- Holds a robot's battery down on its hatch. Pack and hatch come out together, downwards.
- Pack: 116 wide, 70 deep, 1.28 kg. A cradle on the hatch holds its foot sideways.
- Datum: the tops of two screw posts on the hatch, 68.5 either side of the pack's middle. They take 3.9 mm thread-forming screws.
- The pack's top lies 69 above the datum. On it is a foam pad, 100 × 20 × 3, to be squeezed to 2.
- Everything must pass an opening 152 wide.
- The pack's lead leaves its top 24 off the middle line, and is 5 thick.
- Bumps throw the pack upward with 3 g: 38 N.
- Dry, but warm and shaking. 3,000 a year.

All sizes in mm.

The strap has to keep its height for years so that the foam stays squeezed. A plastic one could creep in the warmth, so it is stainless sheet, 1.5 mm thick. At this number it is laser-cut and bent, with no press tool.

It is a plain hat, 20 mm wide like the pad, which leaves the lead free. The underside lies 71 mm above the feet: 69 mm for the pack and 2 mm for the squeezed foam. The legs stand 0.5 mm off the pack.

The feet end 75 mm from the middle, so the strap is 150 mm long and passes the opening with 1 mm at each end. That still leaves a flat seat for the screw heads outside the bends, whose inner radius is 1.5 mm.

Taken as a simple beam, the top sees about 86 MPa at 38 N, well under the steel's yield.

CAD program (FreeCAD, mm):

```python
"""Battery strap. The datum, the tops of the screw posts, lies at z = 84; the pack's middle is at x = 0, y = 0."""

import math
import FreeCAD as App
import Part
from FreeCAD import Vector

BATTERY, BATTERY_Z = (116, 70, 78), 75
PAD_SQUEEZED = 2
STRAP_W, STRAP_T, STRAP_FOOT_Z, STRAP_SCREW_X, STRAP_END = 20, 1.5, 84, 68.5, 75


def flipped(run):
    return [(-u, v) for u, v in reversed(run)]


def rod(x, y, z0, z1, d):
    return Part.makeCylinder(d / 2, abs(z1 - z0), Vector(x, y, min(z0, z1)))


CLEARANCE = {3: 3.4, 4: 4.4}
BATTERY_TOP = BATTERY_Z + BATTERY[2]
STRAP_LEG_X, STRAP_TOP = BATTERY[0] / 2 + 0.5, BATTERY_TOP + PAD_SQUEEZED

t, x, foot, top = STRAP_T, STRAP_LEG_X, STRAP_FOOT_Z, STRAP_TOP
half = [(STRAP_END, foot), (STRAP_END, foot + t), (x + t, foot + t), (x + t, top + t)], [(x, top), (x, foot)]
outline = half[0] + flipped(half[0]) + flipped(half[1]) + half[1]
section = Part.makePolygon([Vector(u, -STRAP_W / 2, v) for u, v in outline + outline[:1]])
strap = Part.Face(section).extrude(Vector(0, STRAP_W, 0))

for radius, bends in ((t, [(x + t, foot + t), (x, top)]), (2 * t, [(x + t, top + t), (x, foot)])):
    edges = [e for e in strap.Edges
             if any(math.dist((abs(e.CenterOfMass.x), e.CenterOfMass.z), p) < 0.01 for p in bends)]
    strap = strap.makeFillet(radius, edges)

strap = strap.cut([rod(x, 0, foot, foot + t, CLEARANCE[4]) for x in (STRAP_SCREW_X, -STRAP_SCREW_X)])

result = strap
Part.show(result)
```
